- Crossbeam of a gantry, 830 long between its columns; carries two belt-driven heads.
- Datum: z = 0 on the rail seats, forward positive; x = 0 mid-height, downward positive; y = 0 mid-length.
- Two 15 mm rails at x ±32.5, 820 long, M4 every 60. One needs a straight shoulder.
- Column joints at each end: M8 at x ±43, z -21; 5 mm dowels at x ±40, z -4.
- Each drive: pulley housing at y ±386 with a 36 mm spigot and M4 at ±19.5 square; its 57 mm square body and motor stand behind z -8. Idler at y ±17. For the drive at +y, the idler's tension block needs M4 at x ±19, y 18, its jack block M4 at x -4.3, y 56 and 66, and the home switch M8 x 1 at x 7, y 349.
- Stop bridge: M5 at x ±19.5, y 0. Rear covers: M4 in both edges, y ±100 and ±300, z -31.
- Front cover: 106 high, lips reaching back to z 39. Keep fingers out below it.
- Each head's carriage passes between beam and front cover, from z 28 to 38.
- Each head: about 95 N, up to 177 mm ahead of the seats.
- 200 a year.

The heads hang forward, so they twist the beam more than they bend it. A bare 8 mm plate, 106 high, has a torsion constant of only 106 x 8³ / 3 = 18,000 mm⁴. I close a box behind it, 38 deep with 4 mm walls, which has about 785,000. An extrusion in 6063 gives that shape directly, with two round ports for the M8 end screws.

The front floor is 8 mm thick. It carries the rail threads and, in its middle, the end dowels. It is milled after extrusion, together with a 1.5 mm shoulder for the master rail. Two lips 2.5 thick rise to z 27.2, leaving 11.8 mm under the cover's edge. That does not keep every finger out: ISO 13857 asks for 100 mm between a slot this wide and moving parts, and the carriages run in the slot itself. They pass at z 28, so the lips cannot rise, and the beam alone cannot meet this need. I ask the robot's designer for an interlocked guard round the whole working space, at least 120 mm clear of both the carriages and the heads over all their travel, and with no gap over 20 mm. Its door must stay locked until the heads stand still, for they coast when their power is cut. The guard stands clear of the beam, which needs no holes for it; the robot must not run without it.

The 57 mm housings need windows 62 wide in the rear wall, from y 330 to each end. There the box is open and softer in twist, with a torsion constant of only about 30,000 mm⁴. All the heads' twist reaches the columns through these ends, so head sag should be measured near the columns and also with both heads close to mid-length, where it is greatest. The second drive's holes repeat the first, turned half round.

CAD program (build123d, mm):

```python
"""Beam. Both X drives stand on it, the one turned half round from the other"""

from build123d import *

DOWN = Vector(0, 0, -1)
BACK, FRONT = Vector(0, 1, 0), Vector(0, -1, 0)
RIGHT = Vector(1, 0, 0)
BOTH = (-1, 1)


def grid(xs, ys, zs):
    """Every point with one of these x, y and z; a single number stands for itself."""
    xs, ys, zs = (v if isinstance(v, (list, tuple)) else [v] for v in (xs, ys, zs))
    return [Vector(x, y, z) for x in xs for y in ys for z in zs]


def pair(half, middle=0):
    return [middle - half, middle + half]


def row(count, pitch, middle=0):
    return [middle + pitch * (k - (count - 1) / 2) for k in range(count)]


def seen(place, spots):
    """Points of a placed piece, in the frame that it is placed in."""
    return [(place * Location(spot)).position for spot in spots]


CLEAR = {3: 3.4, 4: 4.5, 5: 5.5, 6: 6.6, 8: 9}  # ISO 273 medium
LEAD_IN = 0.5
DOWEL_L = 12
DOWEL_SEAT = 4.98
BASE_HALF = 415
FLOOR_T = 8
RAIL_X = 32.5
RAIL_W = 15
RAIL_PITCH = 60
DATUM_X, DATUM_H = RAIL_X + RAIL_W / 2, 1.5  # the master rail lies against this milled shoulder; the other follows the carriage
TOOTH_H = 1.2
WHEEL_D = 22.2
MOUNT_SEAT = 36
MOUNT_SCREWS = grid(pair(19.5), pair(19.5), 0)
TENSION_Y = (-7, 9)
TENSION_SLIDE = 2
TENSION_SCREWS = grid(pair(19), sum(TENSION_Y) / 2, 0)
JACK_W = 8
JACK_X = TOOTH_H + 1.6 + (JACK_W - WHEEL_D) / 2  # inside the belt's loop, 1.6 clear of the teeth
JACK_PAD = (15, 21)  # the upstand on the tension block's tail, on which the jack screw bears
JACK_AT = Vector(JACK_X, JACK_PAD[1] + 2 * TENSION_SLIDE, 0)
JACK_SCREWS = grid(0, [14, 24], 0)
SENSOR_X = 7
SENSOR_D = 8
COVER_Z = 48
GUARD_T, GUARD_H = 2.5, 27.2  # walls beside the rails; they end 0.8 short of the heads' carriages
BEAM_FRONT, BEAM_TOP, BEAM_H = 370, 601, 106
BEAM_Z = BEAM_TOP - BEAM_H / 2
BEAM_FLOOR_Y = BEAM_FRONT + COVER_Z
BEAM_DEPTH, BEAM_WALL = 38, 4
BEAM_PORT_X, BEAM_PORT_Z, BEAM_PORT_D, BEAM_BOSS_D = 43, -21, 6.8, 15  # screw ports
BEAM_DOWEL_X = 40
BEAM_WINDOW_W, BEAM_WINDOW_FROM = 62, 330  # for the motors
HOOD_SCREWS = grid(row(4, 200), 449, 0)
X_RAIL_HOLES = 14
X_PULLEY, X_IDLER, X_SENSOR = 386, 17, 349
BRIDGE_SCREWS = grid(pair(19.5), 0, 0)


def facing(spot, way):
    return Plane(spot, z_dir=way).location


def boss(spots, way, d, length, mode=Mode.ADD):
    with Locations(*[facing(spot, way) for spot in spots]):
        Cylinder(d / 2, length, align=(Align.CENTER, Align.CENTER, Align.MIN), mode=mode)


def drill(spots, way, d, depth):
    boss(spots, way, d, depth, Mode.SUBTRACT)


def seat(spots, way, d, depth):
    """A bored seat with its lead-in."""
    drill(spots, way, d, depth)
    with Locations(*[facing(spot, way) for spot in spots]):
        Cone(d / 2 + LEAD_IN, d / 2, LEAD_IN, align=(Align.CENTER, Align.CENTER, Align.MIN), mode=Mode.SUBTRACT)


def drive_holes(place, pulley, idler, sensor):
    """The pulley housing's seat, and the threads for tensioner and sensor, in the floor of a belt axis."""
    drill(seen(place, grid(0, pulley, 0)), DOWN, MOUNT_SEAT, FLOOR_T)
    drill(seen(place * Pos(0, pulley, 0), MOUNT_SCREWS), DOWN, CLEAR[4], FLOOR_T)
    drill(seen(place * Pos(0, idler, 0), TENSION_SCREWS + seen(Pos(JACK_AT), JACK_SCREWS)), DOWN, 4, FLOOR_T)
    drill(seen(place, grid(SENSOR_X, sensor, 0)), DOWN, SENSOR_D, FLOOR_T)


def rail_channel(width, skim):
    """Outline of the room over the floor, with the master rail's shoulder; so much is left on floor and shoulder for milling."""
    return [(-width / 2, skim), (DATUM_X - skim, skim), (DATUM_X - skim, DATUM_H), (width / 2, DATUM_H), (width / 2, COVER_Z), (-width / 2, COVER_Z)]


X_FRAMES = {side: Plane((0, BEAM_FLOOR_Y, BEAM_Z), x_dir=DOWN * side, z_dir=FRONT).location for side in BOTH}  # y runs outward


def beam_section(skim=0):
    """Rail floor with two lips in front, and a box with two screw ports behind."""
    with BuildSketch(Plane.XZ.offset(BASE_HALF)) as section:
        with Locations((0, -BEAM_DEPTH)):
            Rectangle(BEAM_H, BEAM_DEPTH + GUARD_H, align=(Align.CENTER, Align.MIN))
        Polygon(*rail_channel(BEAM_H - 2 * GUARD_T, skim), align=None, mode=Mode.SUBTRACT)
        with Locations((0, -FLOOR_T)):
            Rectangle(BEAM_H - 2 * BEAM_WALL, BEAM_DEPTH - FLOOR_T - BEAM_WALL, align=(Align.CENTER, Align.MAX), mode=Mode.SUBTRACT)
        with Locations(*[(x, BEAM_PORT_Z) for x in pair(BEAM_PORT_X)]):
            Circle(BEAM_BOSS_D / 2)
            Circle(BEAM_PORT_D / 2, mode=Mode.SUBTRACT)
    return section.sketch


here = X_FRAMES[1].inverse()
with BuildPart() as beam:
    extrude(beam_section(), 2 * BASE_HALF, dir=BACK)
    drill(grid(pair(RAIL_X), row(X_RAIL_HOLES, RAIL_PITCH), 0), DOWN, 4, FLOOR_T)
    drill(BRIDGE_SCREWS, DOWN, 5, FLOOR_T)
    for side in BOTH:
        drive_holes(Rot(0, 0, 90 - 90 * side), X_PULLEY, X_IDLER, X_SENSOR)
        with BuildSketch(Plane.XY.offset(-BEAM_DEPTH)):
            with Locations((0, side * BASE_HALF)):
                RectangleRounded(BEAM_WINDOW_W, 2 * (BASE_HALF - BEAM_WINDOW_FROM), 8)
        extrude(amount=BEAM_WALL, mode=Mode.SUBTRACT)
        drill(grid(pair(BEAM_PORT_X), side * BASE_HALF, BEAM_PORT_Z), FRONT * side, 8, 18)
        seat(grid(pair(BEAM_DOWEL_X), side * BASE_HALF, -FLOOR_T / 2), FRONT * side, DOWEL_SEAT, DOWEL_L / 2)
        drill(seen(here * Pos(0, 0, BEAM_Z + side * BEAM_H / 2), HOOD_SCREWS), RIGHT * side, 4, BEAM_WALL)

result = beam.part
```
